This shaft turns the iron of a soldering robot; take the lower face of its lower bearing as zero, with heights upward. Two 6000 bearings (10 mm bore, 8 mm wide) sit at 0 to 8 and 73 to 81 mm, a stack with a sleeve between the bearings, a collar on the upper one, a home flag at 96.3 mm and a belt pulley above it ends at 114 mm under a 5 mm high M10 x 0.75 nut, and the pulley's M3 set screw bears at 110 mm; below, the iron's clamp has a 12 mm bore with a shoulder at -139 mm and an M4 set screw at -132 mm, on the same side as the pulley's. Flag, pulley and iron must keep their angles to each other, and the iron must not drop if its clamp loosens. It carries 2 kg, 1.2 N m and 10 N sideways at -306 mm; 400 a year.

One shoulder at zero, where 12 mm steps down to 10 mm, lets the nut clamp bearings, flag and pulley in a single stack. The thread takes the top 8 mm of a shaft 260 mm long.

A flat 4 mm off the axis runs from 95.5 mm to the top, so it clocks both flag and pulley. Near the lower end is a notch 6 mm long and 1 mm deep. The clamp's set screw sits in it, which fixes the iron's angle and catches it if the clamp slips. Both flats are milled in one set-up, so they agree.

The 10 N give 3.1 N m at the shoulder, or 31 MPa in the 10 mm section, easy for C45. Stiffness is the weak side: the tip gives about 0.06 mm for each newton. The shaft is turned from bright bar, its journal is ground for the bearings, and it is then chrome-plated against flux below the shoulder only. Journal and thread are masked, since even 0.01 mm of chrome a side would make the journal 0.02 mm too large for the bearings.

The part in FreeCAD (millimetres):

```python
"""R shaft, upright. z = 0 is the underside of the shelf that carries the bearing housing; the shoulder, the brief's zero, is at z = -79."""

import FreeCAD as App
import Part
from FreeCAD import Vector

SHAFT_D = 12
SHAFT_Z = 370
SHELF_Z = 590
HOUSING_L = 85
HOUSING_LIP = 4
WAVE = dict(outer=25.5, inner=20, t=0.4, free=2.6, fitted=2)  # under the lower bearing; it preloads both with 70 N
R_SHOULDER = HOUSING_LIP - HOUSING_L + WAVE["fitted"]
JOURNAL_D = 10
SHAFT_TOP = 42
SHAFT_FLAT = (16.5, 4)
CLAMP_FLOOR, CLAMP_FLAT = 2, (6, 12, 5)  # the shaft stands on a shoulder, and a set screw bears in its notch


def block(xs, ys, zs):
    return Part.makeBox(*(max(v) - min(v) for v in (xs, ys, zs)), Vector(min(xs), min(ys), min(zs)))


def about(half, middle=0):
    return middle - half, middle + half


end, shoulder = SHAFT_Z + CLAMP_FLOOR - SHELF_Z, R_SHOULDER
shaft = Part.makeCone((SHAFT_D - 1) / 2, SHAFT_D / 2, 0.5, Vector(0, 0, end)).multiFuse([
    Part.makeCylinder(SHAFT_D / 2, shoulder - end - 0.5, Vector(0, 0, end + 0.5)),
    Part.makeCylinder(JOURNAL_D / 2, SHAFT_TOP - 0.6 - shoulder, Vector(0, 0, shoulder)),
    Part.makeCone(JOURNAL_D / 2, (JOURNAL_D - 1.2) / 2, 0.6, Vector(0, 0, SHAFT_TOP - 0.6)),
]).removeSplitter()
shaft = shaft.cut(block((SHAFT_FLAT[1], JOURNAL_D), about(JOURNAL_D), (SHAFT_FLAT[0], SHAFT_TOP)))  # clocks the flag and the pulley
shaft = shaft.cut(block((CLAMP_FLAT[2], SHAFT_D), about(SHAFT_D), [SHAFT_Z + z - SHELF_Z for z in CLAMP_FLAT[:2]]))  # clocks the iron group and keeps it on

result = shaft.removeSplitter()
Part.show(result)
```
